Inside each trolley wheel, two taper roller bearings sit back to back on a fixed axle of 24.98 mm. I need the piece that keeps their inner rings apart.

The rings' facing ends are nominally 14 mm apart, and each offers a flat land from 25 to 32 mm across; beyond that the cage turns. The wheel's bore around the gap is 45 mm and turns too. The axle nut is tightened to 150 N m on an M20 thread, and all of that clamping force goes through the inner rings and this piece.

With the nut tight, the bearings must keep 0.02 to 0.05 mm of end play. The seats in the wheels vary by more than that. Grease surrounds it, behind seals. Forty a year.

The nut clamps with about 150/(0.2 × 0.02) = 37.5 kN, and the sleeve must pass that on without yielding; what it shortens comes off the end play. A plain ring does it, turned from C45 and blackened.

The bore is 25.1 mm, an easy slide on the axle. The outside is 32 mm, as wide as the rings' lands allow without touching the cage. After 0.3 mm chamfers the end faces keep 256 mm², so the pressure is 37,500/256 = 147 MPa, well below the yield of C45. Over its full section of 309 mm² the ring shortens by 37,500 × 14/(309 × 210,000) = 0.008 mm. That is a quarter of the 0.03 mm between least and most play, so the play is measured with the nut at 150 N m.

Length decides the end play, and no fixed tolerance on it would make up for the wheels' own scatter. The sleeve is therefore turned with a little to spare and faced to about 14 mm, to suit its own wheel and the two bearings in it, whose overall widths may vary by 0.2 mm each. From then on wheel, bearings and sleeve stay together, and the fitter can tighten the nut fully without feeling for play. When the bearings are changed, a new sleeve is faced to suit them.

The model, in CadQuery:

```python
"""Distance sleeve."""

import cadquery as cq

WHEEL_W = 60
WHEEL_SEAT = 24.25
AXLE_D = 25
TAPER_T = 16.25  # width in all, back to back
TAPER_B = 15  # width of the inner ring
DISTANCE_L = WHEEL_W - 2 * (WHEEL_SEAT - TAPER_T + TAPER_B)  # between a wheel's two inner rings

bore = AXLE_D + 0.1
outside = 32
height = DISTANCE_L
edge = 0.3

result = (
    cq.Workplane("XY")
    .circle(outside / 2)
    .circle(bore / 2)
    .extrude(height)
    .edges("%CIRCLE")
    .chamfer(edge)
)
```
